- Control panel in a recess at the rear of a mobile robot. Datum: x from the middle, z above the floor.
- Closes the opening between a shelf, top at z 163, and a cover whose lower edge is at z 211. Side covers overlap its ends; their edges run from x ±217 at z 166 to ±192 at z 211.
- Two M5 posts end behind it at x ±175, z 192.
- A stereo camera, 90 x 25 mm, stands 1 mm behind it at x 0, z 177. Its lenses span x -36 to 37 and are up to 10 mm across.
- Two M19 push buttons at x ±135 and an M19 data port at x 78, all at z 193; an M12 button at x 186, z 178.
- Buttons and port are pushed with up to 20 N.
- Indoors, wiped clean; 120 a year.

Everything this panel does is a hole in a flat sheet, so it is laser-cut from 3 mm 5052 and powder-coated. At 120 a year a program costs nothing to change if a button does.

It measures 454 x 47 mm. The height leaves 0.5 mm at the shelf and at the cover above. The ends run 10 mm past the side covers' widest edge, so no gap shows.

The camera looks through a slot of 82 x 14 mm, which clears the lenses but hides the edges of the case. Panel holes are 19.2 and 12.2 mm, and the post screws have 5.5 mm holes.

The sheet spans 350 mm between its posts. A push of 20 N on a main button, 40 mm inside a post, bends it by about 0.4 mm at the button, but by about 1.0 mm in front of the camera, where the slot leaves only 33 mm of its height. That takes up the whole gap to the camera's case. A push at the port bends it by about 2.2 mm there, and presses it on the case. These sums let the sheet turn freely on its posts; the tightened screws hold it stiffer, but I don't count on that. So the 3 mm sheet, as drawn, is too thin: it must be 4 mm thick before it is made. It then bends by about 0.4 and 0.9 mm in front of the camera, and stays clear of the case.

CAD program (CadQuery, mm):

```python
"""Rear fascia, drawn flat: x from the middle, positive to the robot's left; y is the height above the floor.

The outer face is z = 0, and the thickness runs inward along +z.
"""

import cadquery as cq

SIDES = (1, -1)  # left, right
CLEAR = {3: 3.4, 4: 4.5, 5: 5.5, 6: 6.6, 8: 9, 10: 11}
SEAM = 0.5
WINDOW_R = 3.5
FASCIA_TOP = 211
FASCIA_HALF = (217, 192)
FASCIA_T = 3
FASCIA_SCREW = (175, 192)
REAR_CAMERAS = ((0, 177),)
REAR_WINDOW = (82, 14)
BUTTONS_AT = ((135, 193), (-135, 193))
PORT_AT = (78, 193)
SMALL_BUTTON_AT = (186, 178)
SHELF_T = 2
UPPER_SHELF_Z = 161
SHELF_TOP = UPPER_SHELF_Z + SHELF_T


def plate(us, vs, radius, thickness):
    return (
        cq.Workplane("XY")
        .center(sum(us) / 2, sum(vs) / 2)
        .rect(us[1] - us[0], vs[1] - vs[0])
        .extrude(thickness)
        .edges("|Z")
        .fillet(radius)
    )


def holes(points, d):
    return cq.Workplane("XY").pushPoints(points).circle(d / 2).extrude(FASCIA_T)


cameras = REAR_CAMERAS
size = REAR_WINDOW
openings = [([*BUTTONS_AT, PORT_AT], 19.2), ([SMALL_BUTTON_AT], 12.2)]

fascia = plate(
    (-FASCIA_HALF[0] - 10, FASCIA_HALF[0] + 10), (SHELF_TOP + SEAM, FASCIA_TOP - SEAM), 2, FASCIA_T
)
windows = cq.Workplane("XY").pushPoints(cameras).rect(*size).extrude(FASCIA_T).edges("|Z").fillet(WINDOW_R)
fascia = fascia.cut(windows)
fascia = fascia.cut(holes([(s * FASCIA_SCREW[0], FASCIA_SCREW[1]) for s in SIDES], CLEAR[5]))
for points, d in openings:
    fascia = fascia.cut(holes(points, d))

result = fascia
```
